A transformer coil is slipped over a core limb with play, and once the core is closed it must be wedged so that it can't shift. Packers do this at the front and back of each limb, six to a transformer and 1,800 a year.

The limb's face is 140 mm wide. Opposite it, 6 mm away, is the coil's paper tube, 400 mm high, with a flat inside 138 mm wide between 3 mm corner radii. The core's window is 430 mm high, so the tube ends 15 mm short of the yokes above and below. The packer is driven down from the top, past the face of the upper yoke. It must not tear the tube's edge or scrape the brittle core ribbon. Each coil weighs about 75 kg and may lean 15° during hoisting. Hot oil surrounds it all.

Pressboard is the natural choice between paper and brittle ribbon: it insulates, soaks up oil and is softer than the ribbon. Laminated board can be sawn to an exact thickness, and I make the packer in seven: from 5.4 to 6.6 mm in steps of 0.2 mm, with the 6 mm gap in the middle.

The lower end is sawn on a slant, running back 10.4 mm in the 6 mm size. The flat side slides down along the limb and the slope faces the tube, so it eases the tube outward and doesn't catch its edge.

A width of 130 mm stays 4 mm inside each end of the tube's flat, clear of its corners. The mean length of 430 mm supports the tube over its whole height and leaves 15 mm standing out at the top, where it can be tapped.

Leaning puts only about 190 N on a coil, spread over 130 x 400 mm, so pressure doesn't govern. Fit does, and it is why I make a set: 6 mm of board in a 6 mm gap has nothing to grip with, and the core and the tube are both wound, so the gap varies by some tenths. Each limb gets the thickest pair that light taps will drive home. The two may differ by one step, so front and back together keep less than 0.2 mm of play, and glue to limb and tube takes that up.

The part in build123d (millimetres):

```python
"""Limb packer, lying on its limb side: its top end points to +Y and its slanted lower end to -Y."""

import math
from build123d import *

CORE_W = 174
WINDOW_H = 430
TUBE = (3, 3, 180)
FIT = 0  # the set runs from -0.6 to 0.6 in steps of 0.2; each limb gets the thickest pair that light taps drive home
PACKER_W, PACKER_T, PACKER_NOSE = 130, TUBE[0] + (TUBE[2] - CORE_W) / 2 + FIT, 60


def outline(points, plane=Plane.XY):
    with BuildSketch(plane) as shape:
        with BuildLine():
            Polyline(*points, close=True)
        make_face()
    return shape.sketch


end, nose = WINDOW_H / 2, PACKER_T / 2 * math.tan(math.radians(PACKER_NOSE))
with BuildPart() as packer:
    extrude(outline([(-end - nose, 0), (end, 0), (end, PACKER_T), (nose - end, PACKER_T)], Plane.YZ), PACKER_W / 2, both=True)

result = packer.part
```
